Design the end of a robot's upper arm that carries the elbow joint and houses its motor. Two per robot, 24 a year.

Measure down from the elbow axis, y across the arm:
- At 192 mm: a cast tube, its end a rounded rectangle 110 mm deep and 133 mm across, with a 64 × 3 mm spigot, a 6 mm dowel at 46 mm, and M6 threads at ±37 × ±39 mm.
- The elbow is 106 mm wide. On its +y side the reducer's 70 mm output hub takes sixteen M3 screws on 62 mm; the input shaft runs on through it in a 22 × 6 mm bearing to a belt outside. On the −y side a flat 8 mm plate carries the second bearing.
- The motor has a 40 mm frame and lies across the arm at 147 mm, sliding to tension the belt.
- The elbow's covers sweep a radius of 98 mm and its cable clamps 104 mm. A 12 mm cable wrap must cross the arm below them.
- Five M4 screws and two 4 mm dowels hold the plate. The belt's cover takes four M4 screws in the +y face, and the wrap's clamp an M4 thread in the +x side, at y = −46 and 164 mm down.

Peak torque is 107 N m at the elbow and 204 N m at the tube.

The elbow has to get in between its two bearings, so only one prong is cast. The other side is faced flat at y = −60 for the bolted plate, and the elbow goes in from there. Sand-cast A356 suits the hollow root and 24 a year; the joint faces and bores are milled.

The prong is 13 mm thick and starts at y = 55, 2 mm off the elbow. The hub sits 2 mm deep in it. At 107 N m each M3 screw has to hold 107/(16 × 0.031) = 216 N by friction.

The crotch lies 116 mm below the axis. The covers pass it at about 18 mm and the clamps at about 12 mm, which leaves a 12 mm wrap nothing to spare under the clamps in mid-arm. They sweep y = 15 to 33, so the wrap has to cross the middle beside them, at y = −20, and go under them about 27 mm off the middle, where the gap is about 15 mm. The wall under the crotch is 7 mm.

The motor lies in the hollow root, through a window in the +y face. Four M6 bolts join the tube from inside. A key reaches them through holes in the crotch, each started on a small cast flat so the drill doesn't wander.

The part in build123d (millimetres):

```python
"""Upper arm fork. z runs up from the shoulder axis, so the elbow axis lies at z = 400."""

import functools
import math
from collections import namedtuple
from build123d import *

Bolts = namedtuple("Bolts", "kind d length way level points grip")
Motor = namedtuple("Motor", "watts frame length brake encoder pilot circle screw shaft reach")
Slider = namedtuple("Slider", "thick screw feet window")
Reducer = namedtuple("Reducer", "size ratio od flange spigot depth ring hub height taps bore seat collar")
CAP = "ISO4762"
PAN = "ISO7045"
SUNK = "ISO10642"
PITCH = {2.5: 0.45, 3: 0.5, 4: 0.7, 5: 0.8, 6: 1, 8: 1.25, 10: 1.5, 12: 1.75, 16: 2}
CLEARANCE = {2.5: 2.9, 3: 3.4, 4: 4.5, 5: 5.5, 6: 6.6, 8: 9}
CAP_HEAD = {2.5: 4.5, 3: 5.5, 4: 7, 5: 8.5, 6: 10, 8: 13}
PAN_HEAD = {3: (5.6, 2.4), 4: (8, 3.1)}
DRAFT, STOCK, CORE_PRINT = 1.2, 2, 40  # sand castings
SLIP = 0.02
LEAD_IN = 0.5
RIM_BREAK = 0.4  # round the faced sides of castings


class Bearing(namedtuple("Bearing", "number bore od width")):
    """Only one of its rings is pressed, so that it keeps its play."""

    @property
    def seat(self):
        """A bore in which the outer ring slides, H7."""
        return round(self.od + SLIP, 2)

    @property
    def tight_seat(self):
        """A bore that holds the outer ring, M7."""
        return round(self.od - 0.01, 2)

    @property
    def journal(self):
        """A shaft that holds the inner ring, k5."""
        return self.bore + 0.005

    @property
    def shoulder(self):
        """The largest collar that bears on the inner ring alone."""
        return (self.bore + 0.3 * (self.od - self.bore)) // 0.5 * 0.5


def polar(radius, angle, centre=(0, 0)):
    return centre[0] + radius * math.cos(math.radians(angle)), centre[1] + radius * math.sin(math.radians(angle))


def ring_of(diameter, count, start=0, centre=(0, 0)):
    return [polar(diameter / 2, start + 360 * k / count, centre) for k in range(count)]


def grid(us, vs):
    return [(u, v) for u in us for v in vs]


J2_AT = (100, 320)
UPPER_ARM = 400
FOREARM = 400
M400 = Motor(400, 60, 68, 28, 20, 50, 70, 4, 14, 19)
M400_J1 = M400._replace(brake=0, reach=38)  # its brake sits on the motor plate
M150 = Motor(150, 40, 62, 18, 12, 30, 46, 3, 8, 13)
M50 = M150._replace(watts=50, length=42)
SLIDERS = {60: Slider(4, 4, [(-12, 39), (8, -39), (41, 0)], (68, 66)), 40: Slider(3, 3, [(-8, 29), (-8, -29), (30, 0)], (47, 45))}
B6900 = Bearing(6900, 10, 22, 6)
LEDGE = 2
REDUCERS = [Reducer(25, 100, 110, 12, 84, 14, (98, 16, 4, 20), 82, 18, (58, 6, 6), 42, 37, (50, 8, (5, 6))),
            Reducer(25, 100, 110, 12, 86, 16, (101, 12, 4, 20), 86, 21, (77, 16, 4), 40, 17, (30, 8, (5, 6))),
            Reducer(20, 100, 90, 10, 70, 12, (83, 12, 3, 16), 70, 17, (62, 16, 3), 32, 12, (24, 6, (4, 5))),
            Reducer(17, 50, 80, 8, 60, 10, (72, 8, 3, 16), 60, 13, (48, 6, 4), 31, 27, (37, 7, (4, 5))),
            Reducer(14, 50, 54, 5, 43, 8, (49, 8, 2.5, 10), 43, 11, (34, 6, 3), 16, 10, None),
            Reducer(11, 50, 50, 5, 36, 8, (44, 6, 2.5, 16), 37, 11, (13, 4, 3), 0, 6, None)]
BELT_SPAN, J2_BELT_ANGLE = [125, 125, 147, 54, 150, 102], 31
DOWEL = (4, 12)
J1_SHELF = 110
LINK_DOWEL = (6, 12)
SEAM_DOWEL = (46, 0)
CHEEK_OUT = 76
PLATE = 8
J2_MOTOR = polar(-BELT_SPAN[1], J2_BELT_ANGLE, J2_AT)
TUBE_TOP = 208
SPIGOT = (64, 3)
FORK_BOLTS = Bolts(CAP, 6, 25, "+z", TUBE_TOP + 11, grid((-37, 37), (-39, 39)), 11)
FORK_LEDGE, FORK_LEDGE_WIDE, FORK_LEDGE_WALL = 269, 15, 5  # cast flats in the crotch, on which the drill starts the key's way to those bolts
FORK_RADIUS, PRONG_IN, PRONG_OUT, FORK_WIDE = 55, 55, 68, 90
FORK_ROOT, CROTCH_HALF, CROTCH_WALL = 284, 34, 7  # the crotch lies so deep that the elbow swings past the outer wrap in it
J3_HUB = Bolts(CAP, 3, 20, "+y", PRONG_OUT, ring_of(*REDUCERS[2].taps[:2], centre=(0, UPPER_ARM)), 11)
FORK_PLATE_BOLTS = Bolts(CAP, 4, 12, "-y", 3 - PRONG_OUT, [(-30, 228), (30, 228), (-26, 278), (26, 278), (0, 278)], PLATE - 3)
FORK_DOWELS, FORK_EYES = [(-44, 246), (44, 246)], [(-47, 217), (47, 217)]
ARM_COVER_SCREWS = Bolts(PAN, 4, 20, "+y", FORK_WIDE - 7, grid((-48, 48), (283, UPPER_ARM + 2)), 15)
ELBOW_BACK = -45
FORE_OUT = 44
FORE_PLATE = 10
PLANES = {"x": Plane.YZ, "y": Plane.XZ, "z": Plane.XY}


def spot(axis, level, point=(0, 0)):
    u, v = point
    return Vector({"x": (level, u, v), "y": (u, level, v), "z": (u, v, level)}[axis])


def toward(way):
    return spot(way[1], 1 if way[0] == "+" else -1)


def seat_at(way, level, point=(0, 0), turn=0):
    """A frame whose z looks along way, and whose x lies at the angle turn in the sketch."""
    return Location(Plane(spot(way[1], level, point), spot(way[1], 0, polar(1, turn)), toward(way)))


def disc(d, centre=(0, 0)):
    return Face(Wire.make_circle(d / 2, Plane((*centre, 0))))


def poly(corners):
    """A polygon; a third number rounds that corner."""
    face = Face(Wire.make_polygon([c[:2] for c in corners]))
    for x, y, radius in (c for c in corners if len(c) > 2 and c[2]):
        face = face.fillet_2d(radius, [min(face.vertices(), key=lambda v: math.hypot(v.X - x, v.Y - y))])
    return face


def rect(u0, u1, v0, v1, radius=0):
    return poly([(u0, v0, radius), (u1, v0, radius), (u1, v1, radius), (u0, v1, radius)])


def square(wide, high, radius=0, centre=(0, 0)):
    return rect(centre[0] - wide / 2, centre[0] + wide / 2, centre[1] - high / 2, centre[1] + high / 2, radius)


def wrap(circles, inset=0):
    """The outline of a band laid anticlockwise round circles (u, v, radius); it passes inside those with a negative radius."""
    rounds, runs, edges = [((u, v), r - inset) for u, v, r in circles], [], []
    for (a, ra), (b, rb) in zip(rounds, rounds[1:] + rounds[:1]):
        angle = math.degrees(math.atan2(b[1] - a[1], b[0] - a[0]) - math.acos((ra - rb) / math.dist(a, b)))
        runs.append((angle, polar(ra, angle, a), polar(rb, angle, b)))
    for k, (centre, r) in enumerate(rounds):
        (before, _, start), (after, end, onward) = runs[k - 1], runs[k]
        sweep = (after - before) % 360 if r > 0 else -((before - after) % 360)
        edges += [Edge.make_three_point_arc(start, polar(r, before + sweep / 2, centre), end), Edge.make_line(end, onward)]
    return Face(Wire(edges))


def slot(a, b, wide):
    return wrap([(*a, wide / 2), (*b, wide / 2)])


def laid(faces, axis, level, frame=Location()):
    return [frame * Pos(spot(axis, level)) * PLANES[axis].location * face for face in (faces if isinstance(faces, list) else [faces])]


def pad(faces, axis, start, end, mode=Mode.ADD, frame=Location()):
    """Extrudes sketches that are drawn across an axis from one level to another."""
    return extrude(laid(faces, axis, start, frame), end - start, dir=direction(frame, spot(axis, 1)), mode=mode)


def cut(faces, axis, start, end, frame=Location()):
    pad(faces, axis, start, end, Mode.SUBTRACT, frame)


def direction(frame, vector):
    return (frame * Pos(vector)).position - frame.position


def turned(profile, mode=Mode.ADD, frame=Location()):
    """Revolves a profile of (radius, z) about the frame's z."""
    return revolve(laid(poly(profile), "y", 0, frame), Axis(frame.position, direction(frame, Vector(0, 0, 1))), mode=mode)


def steps(start, *lands, bore=0, lead=LEAD_IN):
    """The profile of a shaft from z = start through lands (diameter, z of its end), chamfered at both ends."""
    outer, z = [], start
    for d, end in lands:
        outer, z = outer + [(d / 2, z), (d / 2, end)], end
    (r0, _), (r1, _), way = outer[0], outer[-1], math.copysign(lead, z - start)
    if lead:
        outer = [(r0 - lead, start), (r0, start + way), *outer[1:-1], (r1, z - way), (r1 - lead, z)]
    return [(bore / 2, start), *outer, (bore / 2, z)]


def bored(way, level, centre, *lands):
    """A stepped bore (diameter, depth) into the face that looks along way; each mouth has a lead-in, but for a narrow shoulder's."""
    profile, top = [(0, 3), (lands[0][0] / 2 + LEAD_IN, 3)], 0
    for d, depth in lands:
        mouth = [(d / 2, -top)] if top and profile[-1][0] - d / 2 < 3 else [(d / 2 + LEAD_IN, -top), (d / 2, -top - LEAD_IN)]
        profile, top = [*profile, *mouth, (d / 2, -depth)], depth
    turned([*profile, (0, -top)], Mode.SUBTRACT, seat_at(way, level, centre))


def holes(profile, way, level, points, frame=Location()):
    tool = Solid.revolve(laid(poly(profile), "y", 0)[0], 360, Axis.Z)
    add([frame * seat_at(way, level, point) * tool for point in points], mode=Mode.SUBTRACT)


def tapped(d, depth, way, level, points, frame=Location(), pitch=None):
    pitch = pitch or PITCH[d]
    holes(steps(0, (d, -depth), (round(d - pitch, 2), -depth - 2 * pitch), lead=0), way, level, points, frame)


def tap(b, frame=Location()):
    """The threads that a set of screws goes into."""
    tapped(b.d, math.ceil(b.length - b.grip + 1.5 * PITCH[b.d]), b.way, b.level - (b.grip if b.way[0] == "+" else -b.grip), b.points, frame)


def counterbore(b):
    """The diameter of the plain bore that takes the heads of a set of screws."""
    return (PAN_HEAD[b.d][0] if b.kind == PAN else CAP_HEAD[b.d]) // 0.5 * 0.5 + 1


def clear(b, sink=0, frame=Location()):
    """The holes that a set of screws passes, countersunk or counterbored as its heads need."""
    r, head = CLEARANCE[b.d] / 2, counterbore(b)
    if b.kind == SUNK:
        top = [(0, 0), (1.12 * b.d, 0), (r, r - 1.12 * b.d)]
    else:
        top = [(0, sink), (head / 2, sink), (head / 2, 0), (r, 0)] if sink else [(0, 0), (r, 0)]
    holes([*top, (r, -b.grip), (0, -b.grip)], b.way, b.level, b.points, frame)


def zero_mark(way, level, point):
    """A dot on each side of a joint: the two stand in line at its zero"""
    holes(steps(1, (2, -1), lead=0), way, level, [point])


def seam_holes(dowel, level, points):
    """Holes for dowels that stand half in each of two pieces."""
    cut([disc(dowel[0], p) for p in points], "z", level - dowel[1] / 2 - 0.5, level + dowel[1] / 2 + 0.5)


def tapered(face, start, end, taper=DRAFT):
    """A sketch across y, drawn out from start to end with draft."""
    sketch = laid(face, "y", start)[0]
    return Solid.extrude_taper(sketch if sketch.normal_at().Y * (end - start) > 0 else -sketch, (0, end - start, 0), taper)


def drafted(face, right, left, mode=Mode.ADD):
    """A sketch on the parting plane y = 0, drawn out to both sides with draft."""
    add(tapered(face, 0, right).fuse(tapered(face, 0, left)), mode=mode)


def outermost(part, way):
    return part.faces().filter_by(GeomType.PLANE).sort_by(Axis((0, 0, 0), toward(way)))[-1]


def break_rims(part, *ways):
    """Chamfers the outlines of a casting's faced sides that look along these ways, where the skin meets them about square."""
    rims = set()
    for way in ways:
        outline = set(outermost(part, way).outer_wire().edges())
        rims |= {edge for face in part.faces() for edge in face.edges() if edge in outline and face.normal_at(edge @ 0.5).dot(Vector(toward(way))) < 0.3}
    chamfer(ShapeList(rims).sort_by(lambda edge: tuple(edge @ 0.5)), RIM_BREAK)


MOTORS = [M400_J1, M400, M150, M50, M50, M50]
MOTOR_AT = [seat_at("+z", J1_SHELF - SLIDERS[60].thick, (-BELT_SPAN[0], 0)), seat_at("+y", CHEEK_OUT, J2_MOTOR, J2_BELT_ANGLE),
            seat_at("+y", PRONG_OUT, (0, UPPER_ARM - BELT_SPAN[2]), 90), seat_at("-z", ELBOW_BACK, (BELT_SPAN[3], 0), 180),
            seat_at("+y", FORE_OUT, (0, FOREARM - BELT_SPAN[4]), 90), seat_at("-y", -FORE_OUT, (0, FOREARM - BELT_SPAN[5]), 90)]
FORK_CLAMP = seat_at("+x", FORK_RADIUS - 1, (-46, 236), 90)  # beside the folded forearm


def slider_bolts(k):
    s = SLIDERS[MOTORS[k].frame]
    if k == 0:
        return Bolts(CAP, s.screw, 20, "-z", -0.8, s.feet, s.thick + 0.8)
    return Bolts(CAP, s.screw, 16 if k == 1 else 8, "+z", s.thick, s.feet, s.thick)


def motor_window(k, deep):
    """The core that leaves a wall open for a motor."""
    wide, high = SLIDERS[MOTORS[k].frame].window
    add(MOTOR_AT[k] * Pos(0, 0, -deep) * Solid.extrude_taper(square(wide + 1, high + 1, 8), (0, 0, deep + CORE_PRINT), DRAFT))


def round_window(d, centre, start, face):
    add(tapered(disc(d, centre), start, face + math.copysign(CORE_PRINT, face)))


def chamber(face, right, left, radius=5):
    with BuildPart() as room:
        pad(face, "y", right, left)
        fillet([edge for k in (0, -1) for edge in room.faces().sort_by(Axis.Y)[k].edges()], radius)
    return room.part


def as_cast(casting):
    outer, cores = casting
    add(outer)
    add(cores, mode=Mode.SUBTRACT)


def dowel_holes(points, face, play=0):
    cut([disc(DOWEL[0] + play, p) for p in points], "y", face - FORE_PLATE, face + DOWEL[1] / 2 + 1)


@functools.cache
def arm_fork_casting():
    root = [(-FORK_RADIUS - 1, TUBE_TOP - 3), (FORK_RADIUS + 1, TUBE_TOP - 3), (FORK_RADIUS + 1, 256, 12), (CROTCH_HALF, FORK_ROOT, 12), (-CROTCH_HALF, FORK_ROOT, 12), (-FORK_RADIUS - 1, 256, 12)]
    with BuildPart() as outer:
        drafted(wrap([(0, UPPER_ARM, FORK_RADIUS + 1), (2 - FORK_RADIUS, TUBE_TOP, 3), (FORK_RADIUS - 2, TUBE_TOP, 3)]), PLATE - PRONG_OUT - STOCK, PRONG_OUT + STOCK)
    ledges = lambda wide: [slot((x, y), (2 * x, y), wide) for x, y in FORK_BOLTS.points]
    with BuildPart() as cores:
        add(chamber(poly([(-47, TUBE_TOP + 11, 6), (47, TUBE_TOP + 11, 6), (47, 254, 8), (29, FORK_ROOT - CROTCH_WALL, 8), (-29, FORK_ROOT - CROTCH_WALL, 8), (-47, 254, 8)]), -48, 58, 3))
        cut(ledges(FORK_LEDGE_WIDE + 2 * FORK_LEDGE_WALL), "z", FORK_LEDGE - FORK_LEDGE_WALL, FORK_ROOT)
        drafted(poly([(-80, 256), (*root[5][:2], 6), root[4], root[3], (*root[2][:2], 6), (80, 256), (80, 480), (-80, 480)]), -PRONG_OUT, PRONG_IN)
        pad(ledges(FORK_LEDGE_WIDE), "z", FORK_LEDGE, FORK_ROOT + FORK_LEDGE_WALL)
        pad(disc(54), "z", TUBE_TOP - CORE_PRINT, TUBE_TOP + 20)
        motor_window(2, 20)
        round_window(40, (0, 250), -40, -PRONG_OUT)
    return outer.part, cores.part


with BuildPart() as part:
    as_cast(arm_fork_casting())
    cut(square(200, 200), "z", TUBE_TOP - 5, TUBE_TOP)
    cut(square(200, 1000), "y", PRONG_OUT, PRONG_OUT + 5)
    cut(square(200, 1000), "y", -PRONG_OUT, PLATE - PRONG_OUT)
    break_rims(part, "-z", "+y", "-y")
    bored("-z", TUBE_TOP, (0, 0), (SPIGOT[0], SPIGOT[1] + 0.5))
    bored("-y", PRONG_IN, (0, UPPER_ARM), (REDUCERS[2].hub, 2), (B6900.seat, PRONG_OUT - LEDGE - PRONG_IN), (18, PRONG_OUT - PRONG_IN))
    clear(J3_HUB)
    clear(FORK_BOLTS, 90)
    tap(slider_bolts(2), MOTOR_AT[2])
    tap(ARM_COVER_SCREWS)
    tap(FORK_PLATE_BOLTS)
    tapped(8, 10, "+y", PRONG_OUT, FORK_EYES)
    cut(disc(9.5), "z", 0, 3, FORK_CLAMP)
    tapped(4, 4.5, "+z", 0, [(0, 0)], FORK_CLAMP)
    seam_holes(LINK_DOWEL, TUBE_TOP, [SEAM_DOWEL])
    zero_mark("+z", UPPER_ARM + FORK_RADIUS - 0.5, (0, PRONG_IN + 5))
    dowel_holes(FORK_DOWELS, PLATE - PRONG_OUT)

result = part.part
```
